- Rear half of a toy robot's trunk, carrying speaker and charging socket; indoor use, handled by children. 60,000 a year.
- Datum: seam z = 0 (z rearward), centre line x = 0, hip axis y = 136; mm.
- Front half: 4.8 bosses for 2.3 screws at (±27.3, 174), (±13, 199.3), (±5, 144.5), tips 1 past the seam.
- Frame pegs, 4 diameter, at (0, 129.5) and (0, 153.5), ending at z = 14.4; a rocker turns on the upper one up to z = 11.4.
- Shoulder cranks: 10 journals through (±30, 195), rising outward at 25°.
- Neck: hexagon 14 over corners, with flanges whose facing sides are at y = 206.2 and 208.2.
- Thigh levers come in through the sides as far as x = ±11.9, and sweep y = 131 to 141, z to 10.3.
- Speaker 28 x 5 at (0, 186.5).
- Charge board 28 x 11 at (0, 165.3), holes at x = ±10.8, lamp at (9.8, 169.3); Micro-USB socket in its middle, facing rearward, mouth at z = 23.2 or beyond; plug grip 10.6 x 8.5.
- Pouch cell 42 x 30 x 5 at y = 178, rear face z = 12.2; it may swell.

So many seats in one visible shell call for injection moulding. I use ABS with a 1.6 mm wall, and run every boss and rib along z, so that the mould simply opens.

Screws enter from here, which leaves the chest clean. Their heads bear 2.6 mm from the seam in 4.9 mm wells, and 1 mm deep sockets take the front's boss tips, so the bosses also locate the halves. Neck, cranks and thigh levers cross the seam, so this shell holds half of each opening.

A flat pack stands out to z = 26.5. The charge board sits at 18.2, and a recess 12.6 mm wide and 3.3 mm deep lets the plug's grip reach the socket; it is open at the lower edge. The speaker lies in a 28.2 mm ring on a ledge at 18.5, behind four slots 2.2 mm wide. Ribs round the cell leave it 0.6 mm to swell.

The model, in FreeCAD:

```python
"""Torso back."""

import math
import FreeCAD as App
import Part
from FreeCAD import Vector

WALL = 1.6
DRAFT = 1
BORE_DRAFT = 0.6
SKIN_DRAFT = 2.5
END_DRAFT = 1
PILOT = 1.85
CLEAR = 2.5
BOSS = 4.8
WELL, WELL_BOSS, SEAT, SPIGOT = 4.9, 7.2, 2.6, 1  # the well for a screw's head, the boss round it, the head's seat, and the depth of the socket for the front's boss
LEAD_IN = 0.35
OVER = 40  # a height that clears every shell
CHEST_ROWS = [(151.5, 22, 18.5, 16), (160, 26.5, 21.3, 19), (166, 30.5, 22.8, 21), (174, 34.5, 23.8, 23), (182, 36, 24.2, 24), (190, 35.5, 23.6, 24),
              (198, 32, 21.4, 22.5), (204, 27, 17.8, 19), (208, 22, 13, 14)]
CHEST_FULL = 2.7
BELT_ROWS = [(149, 24, 18.7, 16), (151.5, 26.8, 21.6, 18.6), (155, 26.8, 21.6, 18.6), (157.5, 24, 19, 16.5)]
PELVIS_ROWS = [(123.5, 12.5, 16, 12.5), (127, 14.8, 19.5, 16), (140, 14.8, 21, 16.5), (156, 14.8, 19.5, 16.5)]
BACK_PACK, BACK_PACK_TOP = [(15, 157, 4), (18.5, 176, 4)], 26.5
TORSO_SCREWS = [(x * s, y) for x, y in ((27.3, 174), (13, 199.3), (5, 144.5)) for s in (-1, 1)]
HIP_WINDOW = (130.3, 144, 15, 11.2)  # from, to, and how far to the front and back
NECK_HEX = 7
NECK_FLANGES = [(204.7, 206.2, 7.6), (208.2, 209.8, 8.4), (211.9, 213.4, 6.25)]
SPEAKER_AT = 186.5
SPEAKER_D = 28
SPEAKER_SEAT = 18.5
GRILLE = [(-7.5, 7), (-2.5, 10), (2.5, 10), (7.5, 7)]
CELL, CELL_AT, CELL_SEAT, CELL_ROOM = (42, 30, 5), 178, 12.2, 0.6  # 503040 pouch, and its room to swell
FRAME_PEG = 4
FRAME_PEGS = [(8.2, 129.5), (8.2, 153.5)]
PEG_FLOORS = (14.8, 14.8)  # how far from the seam the pegs' sockets end
ROCKER_Z = 153.5
ROCKER_Y = (8.4, 11.4)
CHARGE_AT = 165.3
CHARGE_SEAT = 18.2
CHARGE_HOLES = [(-10.8, 0), (10.8, 0)]
CHARGE_LAMP = (9.8, 4)
USB_WINDOW = (9, 4.4)
USB_RECESS = (12.6, 5, 5)  # for a Micro-B plug's grip of 10.6 x 8.5: its width, its reach above the socket, its floor over the board
SHOULDER_AT, SHOULDER_TILT, SHOULDER_SEAT = (30, 195), 25, 27
CRANK_D = 10
CRANK_RIB = (-7.2, -5.8)


def slope(degrees):
    return math.tan(math.radians(degrees))


def both(shape):
    """A feature and its twin on the other side of x = 0."""
    return [shape, shape.mirror(Vector(0, 0, 0), Vector(1, 0, 0))]


def symmetric(points):
    """The whole outline from its right half, which runs upward."""
    return points + [(-p[0], *p[1:]) for p in reversed(points) if p[0]]


def oblong(x0, x1, y0, y1, r=0):
    return [(x0, y0, r), (x1, y0, r), (x1, y1, r), (x0, y1, r)]


def contour(points, z=0, inset=0):
    """A closed outline through corners (x, y, radius), counter-clockwise, set in by inset."""
    corners, bends = [Vector(p[0], p[1], z) for p in points], []
    for k, corner in enumerate(corners):
        a = (corner - corners[k - 1]).normalize()
        b = (corners[(k + 1) % len(corners)] - corner).normalize()
        turn, inward = math.atan2(a.cross(b).z, a.dot(b)), Vector(0, 0, 1).cross(a + b).normalize()
        corner, r = corner + inward * (inset / math.cos(turn / 2)), points[k][2]
        r = r and max(r - math.copysign(1, turn) * inset, 0.2)
        leg = r * abs(math.tan(turn / 2))
        bends.append((corner - a * leg, corner + inward * math.copysign(r / math.cos(turn / 2) - r, turn), corner + b * leg, r))
    edges = []
    for k, (start, middle, end, r) in enumerate(bends):
        if r:
            edges.append(Part.Arc(start, middle, end).toShape())
        edges.append(Part.makeLine(end, bends[(k + 1) % len(bends)][0]))
    return Part.Wire(edges)


def prism(points, z0, z1, inset=0, draft=DRAFT, bevel=0):
    """An outline drawn from z0 to z1, narrowing by the draft; bevel chamfers the far edge."""
    lean, way = slope(draft) * abs(z1 - z0), math.copysign(1, z1 - z0)
    levels = [(z0, 0), (z1 - way * bevel, lean), (z1, lean + bevel)] if bevel else [(z0, 0), (z1, lean)]
    return Part.makeLoft([contour(points, z, inset + more) for z, more in levels], True, True)


def rib(x0, x1, y0, y1, z0, z1):
    """A rib or pad that has these sizes at its free end z0 and thickens toward its root z1."""
    return prism(oblong(min(x0, x1), max(x0, x1), min(y0, y1), max(y0, y1)), z0, z1, draft=-BORE_DRAFT)


def block(x0, x1, y0, y1, z0, z1):
    return Part.makeBox(x1 - x0, y1 - y0, z1 - z0, Vector(x0, y0, z0))


def cone(d0, d1, length):
    """A cylinder or cone that stands on the origin."""
    return Part.makeCylinder(d0 / 2, length) if d0 == d1 else Part.makeCone(d0 / 2, d1 / 2, length)


def axle(x0, x1, z, d0, d1):
    """A cylinder or cone along x."""
    return cone(d0, d1, x1 - x0).rotated(Vector(0, 0, 0), Vector(0, 1, 0), 90).translated(Vector(x0, 0, z))


def post(at, d, z0, z1, draft=BORE_DRAFT):
    """A boss, peg or core pin that measures d at z0 and widens toward z1 (narrows, if the draft is negative)."""
    return cone(d, d + 2 * slope(draft) * (z1 - z0), z1 - z0).translated(Vector(*at, z0))


def bore(at, d, z0, z1):
    """A cored hole that measures d at its mouth z0."""
    return post(at, d, z0, z1, -BORE_DRAFT)


def lead_in(at, d, z):
    """The chamfer at the mouth z of a hole that runs up from there."""
    return cone(d + 2 * (LEAD_IN + 0.1), d - 0.1, LEAD_IN + 0.15).translated(Vector(*at, z - 0.1))


def even(rows, count):
    """Rows at even steps, on curves that pass through the given ones and never overshoot them."""
    steps = [math.hypot(b[0] - a[0], max(abs(v - u) for u, v in zip(a[1:4], b[1:4]))) for a, b in zip(rows, rows[1:])]
    rates = [[(v - u) / h for u, v in zip(a, b)] for a, b, h in zip(rows, rows[1:], steps)]
    slopes = [rates[0], *([2 * p * q / (p + q) if p * q > 0 else 0 for p, q in zip(a, b)] for a, b in zip(rates, rates[1:])), rates[-1]]
    out = []
    for i in range(count):
        s, k = i * sum(steps) / (count - 1), 0
        while k < len(steps) - 1 and s > steps[k]:
            s, k = s - steps[k], k + 1
        t, h = s / steps[k], steps[k]
        out.append([(1 + 2 * t) * (1 - t) ** 2 * a + t * (1 - t) ** 2 * h * p + t * t * (3 - 2 * t) * b + t * t * (t - 1) * h * q
                    for a, b, p, q in zip(rows[k], rows[k + 1], slopes[k], slopes[k + 1])])
    return out


def spline(points, first, last):
    """A cubic spline through points at the parameters 0, 1, 2..., with these derivatives at its ends."""
    n = len(points) - 1
    shares, parts = [0], [first]
    for k in range(1, n):
        shares.append(1 / (4 - shares[-1]))
        parts.append(((points[k + 1] - points[k - 1]) * 3 - parts[-1]) * shares[-1])
    speeds = [last]
    for share, part in zip(shares[::-1], parts[::-1]):
        speeds.append(part - speeds[-1] * share)
    speeds = speeds[::-1]
    poles = [points[0], points[0] + first * (1 / 3)]
    for k in range(1, n):
        poles.append(points[k] * 2 - points[k + 1] + (speeds[k] * 2 + speeds[k + 1]) * (1 / 3))
    poles += [points[n] - last * (1 / 3), points[n]]
    curve = Part.BSplineCurve()
    curve.buildFromPolesMultsKnots(poles, [4] + [1] * (n - 1) + [4], [float(k) for k in range(n + 1)], False, 3)
    return curve.toShape()


def bezier(poles):
    curve = Part.BezierCurve()
    curve.setPoles(poles)
    return curve.toShape()


def oval_section(spot, x0, x1, low, high, n):
    """Half an oval from x1 over to x0; n is 2 for an ellipse, 4 for a full shape."""
    middle, half, tall = (x0 + x1) / 2, (x1 - x0) / 2, high - low
    lean, points = slope(SKIN_DRAFT) * tall, []
    for k in range(13):
        c, s = math.cos(k * math.pi / 12), math.sin(k * math.pi / 12)
        reach = (abs(c) ** n + abs(s) ** n) ** (-1 / n)
        points.append(spot(middle + (half - lean * s * reach) * c * reach, low + tall * s * reach))
    step = tall * slope(15)
    first = (spot(x1 - lean, high) - points[0]).normalize() * step
    last = (points[-1] - spot(x0 + lean, high)).normalize() * step
    return Part.Wire([spline(points, first, last), Part.makeLine(points[-1], points[0])])


def box_section(spot, x0, x1, low, high, r):
    """Half a box from x1 over to x0, its two corners rounded to r."""
    lean, corners = slope(SKIN_DRAFT), []
    for x, way in ((x1, -1), (x0, 1)):
        edge = lambda z, inward=0: spot(x + way * (lean * (z - low) + inward), z)
        corners.append([edge(low), edge(high - r), edge(high - 0.45 * r), edge(high, 0.45 * r), edge(high, r)])
    up, down = corners[0], corners[1][::-1]
    return Part.Wire([Part.makeLine(up[0], up[1]), bezier(up[1:]), Part.makeLine(up[-1], down[0]),
                      bezier(down[:-1]), Part.makeLine(down[-2], down[-1]), Part.makeLine(down[-1], up[0])])


def hull(rows, inset=0, section=oval_section, count=0):
    """One half of a sculpted body, lofted along y through rows (y, x0, x1, height, fullness or corner radius).
    inset gives the room inside; count smooths the rows to that many, else they meet in creases."""
    rows = even(rows, count) if count else [list(r) for r in rows]
    if inset:
        lean = lambda k, i: max(min(math.hypot(1, (b[i] - a[i]) / (b[0] - a[0])), 3) for a, b in zip(rows[max(k - 1, 0):k + 1], rows[max(k - 1, 0) + 1:k + 2]))
        rows = [[r[0], r[1] + inset * lean(k, 1), r[2] - inset * lean(k, 2), r[3] - inset * lean(k, 3), max(r[4] - inset, 0.8) if section is box_section else r[4]]
                for k, r in enumerate(rows)]
        for way in (1, -1):
            rows = rows[::way]
            end = rows[0][0] + way * inset
            while way * (rows[1][0] - end) < 0.3:
                rows = rows[1:]
            share = (end - rows[0][0]) / (rows[1][0] - rows[0][0])
            rows = ([[end] + [a + (b - a) * max(share, 0) for a, b in zip(rows[0][1:], rows[1][1:])]] + rows[1:])[::way]
        rows = even(rows, count) if count else rows
    middle, half = (rows[0][0] + rows[-1][0]) / 2, (rows[-1][0] - rows[0][0]) / 2
    spots = [lambda x, z, y=r[0]: Vector(x, y - z * slope(END_DRAFT) * (y - middle) / half, z) for r in rows]
    sections = [section(spot, r[1], r[2], -1 - inset / 2, r[3], r[4]) for spot, r in zip(spots, rows)]
    return Part.makeLoft(sections, True, not count, False, 8)


def hollowed(skin, room, inside):
    """A half shell: the skin above the parting less its room, in which bosses and ribs stay standing."""
    void = room.fuse(block(-150, 150, -150, 300, -9, 0))
    return skin.cut(void.cut(inside))


def pilot_hole(at, to, mouth):
    return bore(at, PILOT, mouth, to)


def well_boss(at):
    return post(at, WELL_BOSS, 0, OVER)


def well_holes(at, play=0.15):
    """The socket for the other half's boss, the screw's hole and the well for its head."""
    return [bore(at, BOSS + play, 0, SPIGOT), post(at, CLEAR, 0, SEAT + 1, 0), post(at, WELL, SEAT, OVER)]


def on_shoulder(shape):
    """Lays a feature that is drawn with x along the shoulder's axis, and even about it, on both shoulders."""
    x, y = SHOULDER_AT
    return [shape.rotated(Vector(0, 0, 0), Vector(0, 0, 1), turn).translated(Vector(side * x, y, 0))
            for side, turn in ((1, SHOULDER_TILT), (-1, 180 - SHOULDER_TILT))]


def even_hull(rows, inset, last, section=oval_section, count=0):
    return hull([(y, -half, half, depth, last) for y, half, _, depth in rows], inset, section, count)


def usb_recess(grow=0):
    """Open at the back pack's lower edge; its floor lies no higher than the socket's mouth."""
    wide, above, floor = USB_RECESS
    return prism(oblong(-wide / 2, wide / 2, BACK_PACK[0][1] - 5, CHARGE_AT + above, 1.5), CHARGE_SEAT + floor - grow * 0.75, 30, -grow, -DRAFT)


def torso_skin(inset=0):
    seat = axle(-9, 1, -1, SHOULDER_SEAT + 5 - 2 * inset, SHOULDER_SEAT + 1 - 2 * inset)
    seats = on_shoulder(seat.common(block(-20, 20, -20, 20, -1 - inset / 2, 20)))
    pack = prism(symmetric(BACK_PACK), 10, BACK_PACK_TOP - inset, inset - 1, 3, 2.5 - inset / 2).cut(usb_recess(inset))
    chest = even_hull(CHEST_ROWS, inset, CHEST_FULL, count=14)
    skin = chest.multiFuse([*seats, pack, even_hull(BELT_ROWS, inset, 3), even_hull(PELVIS_ROWS, inset, 4, box_section)])
    flats = on_shoulder(prism(oblong(-inset, 20, -25, 25), -3, 30, draft=-DRAFT))
    return skin.cut(flats).Solids[0]


def torso_notches():
    """Half of each opening in the seam: neck, shoulder bearings and hips."""
    low, high, _, depth = HIP_WINDOW
    r, y = NECK_HEX + 0.12, NECK_FLANGES[0][1] - 0.6
    corners = [Vector(r * math.cos(math.radians(60 * k)), y, r * math.sin(math.radians(60 * k))) for k in range(6)]
    neck = Part.Face(Part.makePolygon(corners + corners[:1])).extrude(Vector(0, 4, 0))
    return [neck, *on_shoulder(axle(CRANK_RIB[0] - 1, 1.5, 0, CRANK_D + 0.3, CRANK_D + 0.3)),
            *both(prism(oblong(11.4, 17.5, low - 0.3, high + 0.5), -1, depth, draft=3))]


def torso_ribs():
    """Bearing walls for the cranks, sockets for the frame and the screws' bosses."""
    sockets = [post((0, z), FRAME_PEG + 2.6, ROCKER_Y[1] + 0.2 if z == ROCKER_Z else y + 0.1, OVER) for y, z in FRAME_PEGS]
    return [*on_shoulder(rib(*CRANK_RIB, -7.2, 7.2, 0, OVER)), *sockets, *[well_boss(at) for at in TORSO_SCREWS]]


def torso_holes():
    sockets = [bore((0, z), FRAME_PEG + 0.2, y, floor) for (y, z), floor in zip(FRAME_PEGS, PEG_FLOORS)]
    sockets += [lead_in((0, z), FRAME_PEG + 0.2, ROCKER_Y[1] + 0.2 if z == ROCKER_Z else y + 0.1) for y, z in FRAME_PEGS]
    return [*sockets, *torso_notches(), *[hole for at in TORSO_SCREWS for hole in well_holes(at)]]


board = [(x, CHARGE_AT + y) for x, y in CHARGE_HOLES]
long, wide, thick = CELL
pocket = [*both(rib(long / 2 + CELL_ROOM, long / 2 + CELL_ROOM + 1.2, CELL_AT - 9, CELL_AT + 9, CELL_SEAT - thick, OVER)),
          *both(rib(16.5, 17.7, CELL_AT - 13, CELL_AT + 13, CELL_SEAT + CELL_ROOM, OVER)),
          *[piece for way in (-1, 1) for piece in both(rib(16.5, 17.7, CELL_AT + way * (wide / 2 + CELL_ROOM), CELL_AT + way * (wide / 2 + CELL_ROOM + 2), CELL_SEAT - thick + 1, OVER))]]
ties = both(rib(USB_RECESS[0] / 2 + 1, board[1][0], CHARGE_AT - 2, CHARGE_AT + 2, CHARGE_SEAT + USB_RECESS[2] - 1, OVER))
inside = [*torso_ribs(), *pocket, *ties, *[post(at, BOSS, CHARGE_SEAT, OVER) for at in board]]

ring = post((0, SPEAKER_AT), SPEAKER_D + 2.5, SPEAKER_SEAT - 1.5, OVER)
ring = ring.cut([bore((0, SPEAKER_AT), SPEAKER_D + 0.2, SPEAKER_SEAT - 2, SPEAKER_SEAT), bore((0, SPEAKER_AT), SPEAKER_D - 2.4, 10, OVER)])
back = hollowed(torso_skin(), torso_skin(WALL), [*inside, ring])
back = back.cut([*torso_holes(), *[pilot_hole(at, BACK_PACK_TOP - 1.2, CHARGE_SEAT) for at in board]])
back = back.cut([prism(oblong(-half, half, SPEAKER_AT + y - 1.1, SPEAKER_AT + y + 1.1, 1), 19, 30, draft=0) for y, half in GRILLE])
back = back.cut(prism(oblong(-USB_WINDOW[0] / 2, USB_WINDOW[0] / 2, CHARGE_AT - USB_WINDOW[1] / 2, CHARGE_AT + USB_WINDOW[1] / 2, 1), 21, 30, draft=0))
back = back.cut(post((CHARGE_LAMP[0], CHARGE_AT + CHARGE_LAMP[1]), 1.6, 23, 30, 0))

result = back.removeSplitter()
Part.show(result)
```
